A flexible duct carries moist exhaust air inside a grinder's housing, from a collecting box up to the roof. Each end of the duct needs a rigid connection piece, the same at both ends.

The lower one stands on the box's top, the upper one hangs from the roof's underside, in line above it. These two sheets are 2 mm thick, 833 mm apart, the box's of stainless 304 and the roof's of painted mild steel, and each has a hole of 120 mm diameter. The duct's nominal size is 125 mm. It has a plain soft cuff 40 mm long at each end, held by a worm-drive clip 12 mm wide. The duct is fitted last, with box and roof already in place, and the clips are tightened from the side.

Air flow is 300 m³/h at room temperature, with water droplets in it. The duct weighs 0.65 kg. Two per machine make 48 a year.

Each connection is a plain length of tube, since a soft cuff under a clip needs only a round, stiff seat. I make it from stainless 304, because droplets run down inside it, and weld it to its sheet round the hole. Tube of 125 × 2.5 mm is not a usual stock size, so it is rolled from a 2.5 mm strip, 80 × 385 mm, and its seam is ground flush outside for the cuff. The roof is mild steel, so the upper weld takes a 309L filler and is made before the roof is painted.

The outside is 125 mm, the duct's nominal size. The bore is 120 mm, the same as the holes, so there is no step at the sheets to hold water or slow the air: 300 / 3,600 / 0.0113 m² = 7.4 m/s. That leaves a 2.5 mm wall, which the clip will not squeeze out of round and which welds well to 2 mm sheet. At the lower tube's top this wall is a ledge inside the cuff: water from the duct gathers on it before it spills into the tube, so the clip must press the cuff tight all round, or some will seep out.

Of the 80 mm length, the cuff covers the outer 40 mm. The other 40 mm keep cuff and clip away from the weld and leave room for a hand and a screwdriver. Between the two tube ends 833 − 160 = 673 mm stay free to bring the duct in from the side. With both cuffs on, the duct is 673 + 80 = 753 mm long, so it must be pushed together by 80 mm to pass between them.

CAD program (OpenSCAD, mm):

```openscad
// Mist spigot.

$fn = 360;

STACK_D = 125;
SPIGOT_L = 80;

eps = 0.01;

// A plain tube that stands on z = 0.
module ring(bore, outside, width) {
    difference() {
        cylinder(d = outside, h = width);
        translate([0, 0, -eps])
            cylinder(d = bore, h = width + 2 * eps);
    }
}

ring(STACK_D - 5, STACK_D, SPIGOT_L);  // duct 125
```
